- Leads the wires through a robot joint and turns with its output, so that an encoder at the far end can read the joint's angle.
- From the outer face of the output flange:
  - flange: bore 15, from 0 to 8 mm, glued
  - rubber seal for Ø16, at 22.5 to 29.5 mm, fixed in a motor shaft that turns at up to 2,020 rpm
  - that shaft's Ø30 bore, up to 118.4 mm
  - encoder ring: bore 15, 119.1 to 123.1 mm, held by a set screw
  - bearing 15 × 24 × 5, from 126.9 mm
  - a fixed rubber bush round the wires, whose lip begins at 131.4 mm
- The axle is pushed in through the seal from the flange's end.
- Eight thin wires, a bundle about 5 mm thick, twist by a full turn either way inside it.
- Grease on one side of the seal, electronics on the other. 6,000 needed yearly.

Little torque acts here, so the wires and the seal decide the shape. A 12 mm bore gives a 5 mm bundle room to twist without being wrung against the wall. Both mouths are rounded by 1 mm, because the wires rub there at every move.

The seal needs a smooth steel track. At Ø16 the rubbing speed is π × 0.016 × 2,020 / 60 = 1.7 m/s. Even at this speed seal makers ask for about 45 HRC, and unhardened C45 has under 25, so the lip would wear a groove. The track must be induction hardened to at least 45 HRC, from 20 to 32 mm, and then ground. Drawn tube saves boring a long hole, and only the ends are turned.

Both ends step down to Ø15, for the flange on one side and for encoder and bearing on the other. The step behind the flange seat stops the axle at the right depth. At the far end the step is a 20° taper, which opens the seal's lip on the way in.

The axle is 130.6 mm long and ends 0.8 mm before the fixed bush. With its end chamfer, it carries only 3.4 of the bearing's 5 mm, acceptable for a bearing that only steadies the end.

The part in build123d (millimetres):

```python
"""Large cable axle. z = 0 lies on the axis of the joint's side port; the output flange's outer face is at z = -78.5."""

import math
from dataclasses import dataclass
from build123d import *

SLIP = 0.015
LEAD_IN, SEAL_LEAD_IN = 0.5, 20  # chamfer; degrees of the taper that opens a seal's lip
SEAM_GAP = 0.5
BEARING_WIDTH = 7
PRELOAD_SPRING = 2
BOARD = 1.6
PAD_SET = 3
POST = 30
PLATE = 2
AXLE_D = 16
AXLE_SEAT = 15
AXLE_BORE = 12
NONIUS_56 = ("iC-MU", 64, 1.28, 3.6, 56)
BUSH_LIP = 1.2
STAR_LEVEL = 8.6
STAR = 2
STAR_SPRING_CONE = 0.4
AXLE_SHOULDER = 16.5
FRICTION_WASHER = 0.5
CATCH_LEVEL = 5.4
CATCH_SPRING = {"wire": 0.35, "outer": 5.8, "active_coils": 8, "free_length": 11, "fitted_length": 5}  # 0.3 N with the catch in the star, 0.6 N with it released


@dataclass(eq=False)
class Size:
    """One size of joint. z runs along its axis from the output to the lid, x along the side port."""

    name: str
    r: float  # barrel radius
    out: float  # from the port's axis to the output end
    port: float  # from the joint's axis to the port's collar
    band: float  # width of a seam
    lid: tuple  # top, rim on the axis, slant of the rim, edge radius
    posts: tuple  # count, first angle, radius, length of the upper standoff
    seam: tuple  # spigot radius, spigot wall, screw, its length, length of the countersunk one
    gear: tuple  # size, case radius, screw radius, screw, its length
    gear_widths: tuple  # flange web, circular spline, roller bearing, brim, shield, web of the housing
    ring: tuple  # output ring radius, screw radius, screw, its length
    cam: tuple  # wave generator web, screw, its length
    motor: tuple  # stator diameter, stack, end winding, stator bore, rotor bore
    front: tuple  # front bearing
    rear: tuple  # rear bearing
    shaft: tuple  # bore, tail, circlip groove, circlip thickness (DIN 471)
    axle_seal: tuple  # between motor shaft and cable axle: bore, width
    nonius: tuple  # the motor's encoder
    seam_screws: int
    star_r: float
    clutch: tuple  # the star's disc spring: sheet, free height, newtons as fitted
    stage: tuple  # radius at which the power stage lies, width and length of its thermal pad
    plate_r: float
    catch_angle: float
    lead_angle: float  # where the motor's leads come up
    driver_angle: float  # where the gate driver lies
    sockets: dict  # radius and angle of each socket of the drive board

    def __post_init__(j):
        j.top, j.rim, j.slant, j.edge = j.lid
        j.spigot, j.spigot_wall, j.seam_m = j.seam[:3]
        j.collar, j.inner = j.r - 2, j.r - 2.8
        j.gear_r, j.ring_r, j.teeth_r = j.gear[1], j.ring[0], j.gear[0] * 1.27
        j.stator_r, j.stack, j.winding = j.motor[0] / 2, j.motor[1], j.motor[2]
        j.sleeve = j.stator_r + 3.5
        j.post_r, j.catch_r = j.posts[2], j.star_r + 2.2
        j.post_angles = [j.posts[1] + 360 * k / j.posts[0] for k in range(j.posts[0])]
        j.board_r, j.stage_r = j.r - 4.5, j.stage[0]
        j.z_face = -j.out - SEAM_GAP
        j.z_ring, j.z_case, j.z_brim, j.z_shield, j.z_seat, j.z_web = (j.z_face + sum(j.gear_widths[: k + 1]) for k in range(6))
        j.z_axle_seal = j.z_case + j.axle_seal[1] + LEAD_IN
        j.z_stack = j.z_seat + 1 + j.winding
        j.z_shoulder = j.z_stack + j.stack
        j.z_rear, j.z_room, j.z_wall = j.z_shoulder + 3, j.z_shoulder + 7.5, j.z_shoulder + 12
        j.z_lip = j.z_rear + BEARING_WIDTH + PRELOAD_SPRING
        j.z_board = j.z_wall + PAD_SET
        j.z_parts = j.z_board + BOARD
        j.z_guide = j.z_parts + CATCH_LEVEL - CATCH_SPRING["fitted_length"]
        j.z_clip = j.z_parts + STAR_LEVEL + STAR + FRICTION_WASHER + j.clutch[0] + STAR_SPRING_CONE
        j.z_plate = j.z_parts + POST
        j.z_post = j.z_plate + PLATE + j.posts[3]
        j.rim_frame = Pos(0, 0, j.rim) * Rot(0, -j.slant, 0)
        j.rim_rise = j.r * slope(j.slant)


def slope(degrees):
    return math.tan(math.radians(degrees))


LARGE = Size("Large", r=75, out=78, port=82, band=16, lid=(87, 56, 15, 11), posts=(6, 30, 64, 20), seam=(65, 10, 6, 12, 16),
             gear=(32, 71, 66, 5, 45), gear_widths=(8, 14, 24, 4, 4, 13), ring=(55, 50, 5, 16), cam=(6, 4, 12),
             motor=(100, 25, 6, 76, 62), front=(50, 65), rear=(40, 52), shaft=(30, 35, 33, 1.5), axle_seal=(32, 7), nonius=NONIUS_56,
             seam_screws=12, star_r=38, clutch=(0.8, 1.9, 500), stage=(42, 10, 34), plate_r=34, catch_angle=180, lead_angle=133, driver_angle=58,
             sockets={"J1": (56, -17), "J2": (56, 17), "J3": (45, -12), "J4": (45, 12), "J5": (56, 103), "J6": (58, 196), "J7": (50, 240)})


def outline(points, plane=Plane.XY):
    """A closed sketch. A third number rounds that corner, or chamfers it if negative."""
    with BuildSketch(plane) as drawn:
        Polygon(*[p[:2] for p in points], align=None)
        for x, y, *size in points:
            if size:
                corner = drawn.vertices().sort_by_distance((x, y, 0))[0]
                fillet(corner, size[0]) if size[0] > 0 else chamfer(corner, -size[0])
    return drawn.sketch


def section(points):
    """The half section of a round piece: radius, z."""
    return outline(points, Plane.XZ)


def axle_section(j, stock=0):
    """Both mouths are rounded for the wires; a taper leads the axle through its seal."""
    bore, seat, track, end = AXLE_BORE / 2, AXLE_SEAT / 2 - SLIP, AXLE_D / 2 + stock, j.z_plate - BUSH_LIP - 0.8
    taper = j.z_parts + AXLE_SHOULDER
    return [(bore, j.z_face, 1), (seat, j.z_face, -0.3), (seat, j.z_ring), (track, j.z_ring), (track, taper - (track - seat) / slope(SEAL_LEAD_IN)),
            (seat, taper), (seat, end, -0.3), (bore, end, 1)]


j = LARGE

with BuildPart() as axle:
    revolve(section(axle_section(j)), Axis.Z)

result = axle.part
```
